A dining chair's right rear post carries the back and the rear of the seat. Heights run along it from the seat frame's mid-height, 404 mm above the floor. It leans out 2° and back 1.5°, with its front face turned 15° toward the sitter.

Three slats, 12 mm thick with ends 49, 31 and 31 mm high, enter the inner face 16 mm deep at +435, +301 and +175, tilted back a further 13°, 9° and 5°. A rail joins there with 8 mm dowels at −1 and −28. The 44 mm high seat frame is drawn against the front face by M6 bolts at +11 and −13, 30° off fore-and-aft. 18 mm rods enter 15 mm deep: in front at −107 and −206, each held by a 3.5 × 40 mm screw that slants up through it into the post, and inside at −145. The sitter pushes back with 225 N at +301, and the foot may take all of it. The base should be long and the back inclined. 20,000 a year, for heated rooms.

I rout the post from a planed beech blank lying flat, so it has one thickness, 30 mm. That leaves at least 10.6 mm of wood behind the slats' mortises, whose 4 mm corner radii suit a router.

The front face stays straight from −90 to +25, because the seat frame bears on it there. Above and below it sweeps back on radii of 1,850 and 1,600 mm, which inclines the back and sets the foot 31 mm rearward. Curves this gentle keep the grain long where the load is high.

The depth is about 39 mm at the seat. The weakest place is the upper front socket: if this foot takes the whole push, 225 N × 297 mm = 67 N·m acts on about 4,100 mm³, or 16 MPa, which beech carries easily.

The bolts need threads that survive retightening, so there are 8 mm holes for steel inserts, deep enough to sink them 2 mm below the slanted mouth. The long edges are rounded to 3 mm and the top is round.

The part in FreeCAD (millimetres):

```python
"""Post right."""

import math
import FreeCAD as App
import Part
from FreeCAD import Vector

RAKE = 1.5  # the chair leans back on its feet; all sizes are square to the seat, y from the legs' front faces
EDGE_R = 3  # legs and posts
SEAT_TOP = 456
SEAT_T = 20
APRON_H = 44
APRON_Z = SEAT_TOP - SEAT_T - APRON_H / 2
SIDE_ANGLE = 4.5
RAIL_DOWEL_Y, RAIL_ROWS = 21, (-28, -1)  # its dowels enter each post below and between the inserts
POST_X, POST_Y, POST_T, POST_D = 157.5, 369, 30, 39  # POST_X, POST_Y: the middle of the front face, at APRON_Z
TOE, SPLAY = 15, 2  # each post is turned to face the sitter, and leans outward
POST_TOP, POST_FOOT = 478.5, -404  # heights on the post count from APRON_Z
POST_UPPER, POST_LOWER, POST_REAR = (25, 1850), (-90, 1600), (-40, 2400)  # where each sweep starts, and its radius
CROWN_FRONT_R, CROWN_REAR_R = 21, 15
SLAT_T = 12
SLAT_R = 4
SLATS = {"top": (435, 13, 49), "middle": (301, 9, 31), "bottom": (175, 5, 31)}  # height on the post, lean, end height
TENON = 16  # each end goes into its post at full section
GLUE_ROOM = 0.5  # under the ends of the slats and the rear stretcher, so that the rail sets the back's width
ROD_D = 18
REAR_ROD_Z = 269
SIDE_ROD_Z = (307, 208)
SOCKET, SIDE_ROD_OUT = 15, 1.5  # how deep a rod goes into a post, and how far off the post's middle a side rod enters
SOCKET_REACH = 26  # each socket is cut from this far above its floor, clear of the wood
ROD_HEAD_IN, ROD_HEAD_DOWN, ROD_SLANT = 27, 5, 35  # a screw runs up through each end from the underside, and draws it home
ROD_SCREW = 40
ROD_PILOT = 2.5
REAR_BOLT_ANGLE, REAR_BOLT_IN = 30, 4
POST_ROWS = (-13, 11)
INSERT_HOLE, INSERT_DEPTH, INSERT_SINK = 8, 22, 2  # the posts' inserts go in at a slant, so they are sunk
DOWEL_D = 8
DOWEL_DEPTH = 16
MOUTH_ROOM = 5  # slanted holes are cut from this far above their mouths, clear of the wood
X, Y, Z = Vector(1, 0, 0), Vector(0, 1, 0), Vector(0, 0, 1)


def shift(x, y, z):
    return App.Placement(Vector(x, y, z), App.Rotation())


def turn(axis, angle):
    return App.Placement(Vector(0, 0, 0), App.Rotation(axis, angle))


def sweep_at(height, start, radius):
    """How far a swept face has left the upright."""
    return radius - math.sqrt(radius ** 2 - (height - start) ** 2)


def post_front(height):
    return sweep_at(height, *POST_UPPER) if height > POST_UPPER[0] else sweep_at(min(height, POST_LOWER[0]), *POST_LOWER)


def post_rear(height):
    return POST_D + sweep_at(height, *POST_REAR)


def post_inside(height):
    """The middle of the right post's inner face."""
    return (POST * shift(-POST_T / 2, (post_front(height) + post_rear(height)) / 2, height)).Base


def on_inner_face(place):
    """A place on the post, moved along its z axis to the post's inner face."""
    return place * shift(0, 0, (-POST_T / 2 - place.Base.x) / place.Rotation.multVec(Z).x)


CHAIR = turn(X, -RAKE)
POST = shift(POST_X, POST_Y, APRON_Z) * turn(Z, -TOE) * turn(Y, SPLAY)
RAIL_Y = POST_Y + POST_T / 2 * math.sin(math.radians(TOE))
POST_BOLTS = POST * turn(Y, -SPLAY) * shift(-REAR_BOLT_IN, 0, 0) * turn(Z, TOE - REAR_BOLT_ANGLE) * turn(X, 90)
INWARD = turn(Y, -90)  # the mouth of a hole that faces the chair's middle: z points out of it


def side_rod_end(z):
    """The floor of a side rod's level socket: z points out of it, y up."""
    height = z - APRON_Z
    mouth = (POST * shift(SIDE_ROD_OUT, post_front(height), height)).Base
    return shift(mouth.x, mouth.y, mouth.z) * turn(Z, SIDE_ANGLE) * turn(X, 90) * shift(0, 0, -SOCKET)


# places as seen from the post
RAIL_DOWELS = [on_inner_face(POST.inverse() * shift(0, RAIL_Y + RAIL_DOWEL_Y, APRON_Z + z) * INWARD) for z in RAIL_ROWS]
INSERTS = [POST.inverse() * shift(0, 0, z) * POST_BOLTS for z in POST_ROWS]
REAR_SOCKET = POST.inverse() * App.Placement(post_inside(REAR_ROD_Z - APRON_Z), App.Rotation()) * INWARD
POST_ENDS = [POST.inverse() * side_rod_end(z) for z in SIDE_ROD_Z]
ROD_HEAD = shift(0, -ROD_HEAD_DOWN, ROD_HEAD_IN) * turn(X, ROD_SLANT)  # its screw's head, as seen from an end
ROD_PILOTS = [end * ROD_HEAD * shift(0, 0, -ROD_SCREW / 2) for end in POST_ENDS]


def point_of(d):
    """The length of a twist drill's point."""
    return d / 2 / math.tan(math.radians(118 / 2))


def socket(place, depth):
    """A flat-bottomed hole for a rod."""
    hole = Part.makeCylinder(ROD_D / 2, depth, Vector(0, 0, -depth))
    hole.Placement = place
    return hole


def drill(place, d, depth):
    """A drilled hole with its pointed end."""
    shank = Part.makeCylinder(d / 2, MOUTH_ROOM + depth, Vector(0, 0, -depth))
    point = Part.makeCone(0, d / 2, point_of(d), Vector(0, 0, -depth - point_of(d)))
    bit = shank.fuse(point)
    bit.Placement = place
    return bit


def post_blank():
    """Sawn to its outline, with the corners rounded as seen from the side."""
    knee, hip = Vector(0, 0, POST_LOWER[0]), Vector(0, 0, POST_UPPER[0])
    toe, heel, front, rear = [Vector(0, face(h), h) for h in (POST_FOOT, POST_TOP) for face in (post_front, post_rear)]
    upper = (POST_UPPER[0] + POST_TOP) / 2
    middle = (POST_FOOT + POST_TOP) / 2
    lower = (POST_FOOT + POST_LOWER[0]) / 2
    outline = Part.Wire([
        Part.LineSegment(knee, hip).toShape(),
        Part.Arc(hip, Vector(0, post_front(upper), upper), front).toShape(),
        Part.LineSegment(front, rear).toShape(),
        Part.Arc(rear, Vector(0, post_rear(middle), middle), heel).toShape(),
        Part.LineSegment(heel, toe).toShape(),
        Part.Arc(toe, Vector(0, post_front(lower), lower), knee).toShape(),
    ])
    blank = Part.Face(outline).extrude(Vector(POST_T, 0, 0)).translated(Vector(-POST_T / 2, 0, 0))
    for end, radius in ((front, CROWN_FRONT_R), (rear, CROWN_REAR_R), (toe, 2 * EDGE_R), (heel, 2 * EDGE_R)):
        corner = min(blank.Edges, key=lambda edge: edge.CenterOfMass.distanceToPoint(end))
        blank = blank.makeFillet(radius, [corner])
    return blank


def mortise(name):
    """A slat's mortise in the right post, cut from its floor inward."""
    height, lean, end_height = SLATS[name]
    x, y, z = post_inside(height)
    place = POST.inverse() * shift(0, y, z) * turn(X, -lean) * shift(x + TENON + GLUE_ROOM, 0, 0)
    hole = Part.makeBox(POST_T, SLAT_T, end_height, Vector(-POST_T, -SLAT_T / 2, -end_height / 2))
    corners = [e for e in hole.Edges if abs(e.Vertexes[0].X - e.Vertexes[1].X) > POST_T / 2]
    hole = hole.makeFillet(SLAT_R, corners)
    hole.Placement = place
    return hole


post = post_blank()
# the outlines of both side faces
post = post.makeFillet(EDGE_R, [e for e in post.Edges if abs(e.CenterOfMass.x) > POST_T / 4])

# the sole
ground = Part.makeBox(2000, 2000, 100, Vector(-1000, -1000, -100))
ground.Placement = (CHAIR * POST).inverse()
post = post.cut(ground)

for name in SLATS:
    post = post.cut(mortise(name))

post = post.cut(socket(REAR_SOCKET * shift(0, 0, MOUTH_ROOM), MOUTH_ROOM + SOCKET + GLUE_ROOM))
for end in POST_ENDS:
    post = post.cut(socket(end * shift(0, 0, SOCKET_REACH), SOCKET_REACH))

for places, d, depth in (
    (RAIL_DOWELS, DOWEL_D, DOWEL_DEPTH),
    (ROD_PILOTS, ROD_PILOT, ROD_SCREW / 2 - 1),
    (INSERTS, INSERT_HOLE, INSERT_SINK + INSERT_DEPTH),
):
    for place in places:
        post = post.cut(drill(place, d, depth))

result = post
Part.show(result)
```
